Design the closure for the back of a small scroll chuck. It keeps the scroll in place and the grease in. Heights are from the chuck's back face.
- Chuck: a 55 mm opening; a central hub, 30 mm across with a 16 mm hole, ends at height 9 and has three M3 threads on a 24 mm circle.
- Back plate: its spigot fills the opening up to height 3.5.
- Scroll: turns round the hub. Its rear face, from 30 to 38.6 mm diameter, is at height 26 and needs about 0.1 mm of play.
- Pinion: its teeth sweep down to height 7 outside 19.3 mm radius. Its 6 mm pilot crosses into the hub at height 17.5, on the side opposite one of the M3 threads, and is in place before the closure goes on.
- Load: the scroll's weight and knocks; gripping pushes the scroll away.
- 2,000 a year.

Two jobs at different heights make this a disc with a tube on it, turned in one piece from free-cutting steel and blackened.

The disc starts at height 4, half a millimetre clear of the spigot, and is 2.5 mm thick. That leaves 0.5 mm under the pinion's teeth. At 54.8 mm across it fills the opening closely enough to hold grease. In the middle it thickens to 5 mm and rests on the hub, where three M3 heads are sunk 3.2 mm.

The tube rises round the hub to height 25.9 and keeps the scroll from dropping, with 0.1 mm of play. It is 37 mm outside, within the scroll's rear face, and 30.6 mm inside, clear of the hub. A 7 mm notch, open at the top, lets it slide on past the pinion's pilot. The cut runs in to 14 mm from the axis, because at the notch's sides the tube's bore lies at 14.9 mm. A cut that stops at 15 mm leaves two slivers there, up to 0.1 mm thick, which narrow the notch to 6.03 mm and can catch on the pilot or break off into the grease.

The part in FreeCAD (millimetres):

```python
"""Chuck cover."""

import math

import FreeCAD as App
import Part
from FreeCAD import Vector

SCROLL_PLAY = 0.1
GAP = 0.2  # off the opening's diameter, so that the disc goes in
CHUCK_BORE = 16
REGISTER_D = 55
REGISTER_DEPTH = 4
CHUCK_HUB_D = 30
CHUCK_HUB_Z = 9
COVER_T, COVER_TUBE_D, COVER_CIRCLE, COVER_NOTCH = 2.5, 37, 24, 7
NOTCH_END = 14  # from the axis: well inside the tube's bore, so that no slivers stay at the notch's sides
PINION_Z = 17.5
SCROLL_LAND = 8.5
COVER_TOP = PINION_Z + SCROLL_LAND - SCROLL_PLAY
CAP = {3: (5.5, 2.5, 3.4, 6), 4: (7, 3, 4.5, 8), 5: (8.5, 4, 5.5, 9.5), 6: (10, 5, 6.6, 11), 8: (13, 6, 9, 15)}
COVER_CBORE = 3.2


def section(*corners):
    """The half section of a turned piece, from corners (diameter, z)."""
    points = [Vector(d / 2, 0, z) for d, z in corners]
    return Part.Face(Part.makePolygon(points + points[:1]))


bore = CHUCK_HUB_D + 0.6
profile = section((CHUCK_BORE, REGISTER_DEPTH), (REGISTER_D - GAP, REGISTER_DEPTH), (REGISTER_D - GAP, REGISTER_DEPTH + COVER_T),
                  (COVER_TUBE_D, REGISTER_DEPTH + COVER_T), (COVER_TUBE_D, COVER_TOP), (bore, COVER_TOP), (bore, CHUCK_HUB_Z), (CHUCK_BORE, CHUCK_HUB_Z))
cover = profile.revolve(Vector(0, 0, 0), Vector(0, 0, 1), 360)

notch = Part.makeBox(COVER_NOTCH, COVER_NOTCH, COVER_TOP,
                     Vector(-NOTCH_END - COVER_NOTCH, -COVER_NOTCH / 2, PINION_Z - COVER_NOTCH / 2))
cover = cover.cut(notch)

for i in range(3):
    angle = math.radians(120 * i)
    base = Vector(COVER_CIRCLE / 2 * math.cos(angle), COVER_CIRCLE / 2 * math.sin(angle), REGISTER_DEPTH)
    cover = cover.cut(Part.makeCylinder(CAP[3][2] / 2, CHUCK_HUB_Z, base))
    cover = cover.cut(Part.makeCylinder(CAP[3][3] / 2, COVER_CBORE, base))

result = cover.removeSplitter()
Part.show(result)
```
